Four posts hold a plate with the lift's ball nut above the forearm's deck. The nut must stay in line with a second nut in the deck, so the posts have to locate the plate as well as carry it.

Deck and plate lie 53 mm apart, face to face. Both have 8 H7 bores, 4.5 mm deep, at each post. Below the deck's bore is an M5 thread; an M5 screw comes down from the top of the plate. Seen from the nut's axis, the posts stand at (-35, ±42.5) and (-62, ±47), all on one side, on cast pads 14 mm wide.

The nut pushes or pulls with 375 N at peak. With that overhang, a front post sees 375 × 62 / 27 / 2 = 430 N along its axis. 4,000 a year, dry surroundings.

Position comes first here, so each post locates in the bores, and the screw only clamps.

Both ends have a spigot of 7.98 mm, a close sliding fit in 8 H7. They are 4 mm long, so they never touch the bottom of the 4.5 mm bores, and the shoulders set the height. The length between shoulders is 53 mm, and all four must match, or the plate would tilt.

The body is 12 mm across, inside the 14 mm pads. A 5.5 mm hole runs right through for the M5 screw, which holds deck, post and plate together. The section is π/4 × (12² − 5.5²) = 89 mm², so 430 N adds only 5 MPa to the clamping stress.

Both ends are the same, so it cannot go in upside down. It is a plain turned part in 6061-T6, with 0.3 mm chamfers to help the spigots in, and needs no coating indoors.

CAD program (FreeCAD, mm):

```python
"""Pillar."""

import FreeCAD as App
import Part
from FreeCAD import Vector

CLEARANCE = {3: 3.4, 4: 4.5, 5: 5.5}
SEAL_LEAD_IN = 0.3
PILLAR_D = 12
PILLAR_L = 53
SPIGOT_D = 8
SPIGOT_PLAY = 0.02
SPIGOT_L = 4


def half_section(*points):
    """A polygon of (radius, z), to be revolved about z."""
    corners = [Vector(r, 0, z) for r, z in points]
    return Part.Face(Part.makePolygon(corners + corners[:1]))


def pillar_outline():
    """(radius, z) from the lower spigot's end up to the middle; the shoulder is z = 0."""
    r, spigot, c = PILLAR_D / 2, (SPIGOT_D - SPIGOT_PLAY) / 2, SEAL_LEAD_IN
    return [(spigot - c, -SPIGOT_L), (spigot, c - SPIGOT_L), (spigot, 0), (r - c, 0), (r, c)]


hole, low = CLEARANCE[5] / 2, pillar_outline()
high = [(r, PILLAR_L - z) for r, z in low[::-1]]
section = half_section((hole, -SPIGOT_L), *low, *high, (hole, PILLAR_L + SPIGOT_L))
pillar = section.revolve(Vector(0, 0, 0), Vector(0, 0, 1), 360)

result = pillar
Part.show(result)
```
